On an aluminium deck in a 48 V robot, two copper bars share out up to 80 A, and this part holds them apart from each other and from the deck. Each bar is 160 x 20 x 8 mm, its corners rounded to 4 mm, with 4.5 mm fixing holes 146 apart, and M6 terminals along its length that are tightened by hand with a hex key; the deck has two M5 threads 176 apart. At least 6 mm of air is wanted between bare metal of different potential, within a space of 220 x 90. Make 300 a year.

It has to insulate, hold threads and resist the turning of a hex key. Acetal plate does all three and mills cleanly, but it burns readily (UL 94 HB), and a terminal that works loose at 80 A can get hot enough to light it. So the block is milled from plate of glass-polyester laminate GPO-3, flame class V-0, which does all three as well; 300 a year pays for no mould. The laminate wants carbide tools, and its dust drawn off. Its layers lie parallel to the deck, so that the threads run across them and the screws don't split them apart.

The block is 190 x 70 x 17. Each bar lies in a pocket 2 mm deep with 0.3 mm of play all round. The M4 screws have 0.25 mm in the bar's holes, so when a terminal is tightened they meet the bar just before the pocket's walls do. They can take it: 10 N m, the full torque of an M6, puts under 70 N on each of two screws 146 mm apart. The bars are 34 mm apart between centres, which leaves 14 mm between their faces.

M4 threads for the bars are cut blind, 9.5 mm deep. The drilled hole ends 3.4 mm above the deck, so no screw can reach it. The deck's own screws are at the deck's potential. They sit on the centreline beyond the bars' ends, where their heads keep 8 mm from the copper.

The model, in CadQuery:

```python
"""Bus base, milled from glass-polyester laminate GPO-3, flame class V-0; its layers lie parallel to the deck."""

import cadquery as cq

SIDES = (1, -1)
PITCH = {3: 0.5, 4: 0.7, 5: 0.8, 6: 1, 8: 1.25, 10: 1.5}  # ISO 261 coarse threads
CORE = {3: 2.5, 4: 3.3, 5: 4.2, 6: 5, 8: 6.8, 10: 8.5}  # tap drills
CLEAR = {3: 3.4, 4: 4.5, 5: 5.5, 6: 6.6, 8: 9, 10: 11}  # ISO 273 medium

BUS_BASE, BUS_BAR, BUS_Y, BUS_SINK = (190, 70, 17), (160, 20, 8), 17, 2
BUS_THREAD = 9.5
BUS_BASE_HOLES = [(s * 88, 0) for s in SIDES]
BUS_FIXINGS = [(s * 73, 0) for s in SIDES]


def blind_thread(points, z, size, depth):
    """Tapped holes down from z, with the tap drill's run-out."""
    return (
        cq.Workplane("XY", origin=(0, 0, z))
        .pushPoints(points)
        .circle(size / 2)
        .extrude(-depth)
        .pushPoints(points)
        .circle(CORE[size] / 2)
        .extrude(-(depth + 3 * PITCH[size]))
    )


floor = BUS_BASE[2] - BUS_SINK

part = (
    cq.Workplane("XY")
    .box(*BUS_BASE, centered=(True, True, False))
    .edges("|Z")
    .fillet(4)
    .faces(">Z")
    .workplane(origin=(0, 0, 0))
    .pushPoints(BUS_BASE_HOLES)
    .hole(CLEAR[5])
)

pockets = (
    cq.Workplane("XY", origin=(0, 0, floor))
    .pushPoints([(0, s * BUS_Y) for s in SIDES])
    .box(BUS_BAR[0] + 0.6, BUS_BAR[1] + 0.6, BUS_SINK, centered=(True, True, False))
    .edges("|Z")
    .fillet(4.3)
)

threads = blind_thread(
    [(x, side * BUS_Y) for side in SIDES for x, _ in BUS_FIXINGS], floor, 4, BUS_THREAD
)

result = part.cut(pockets).cut(threads)
```
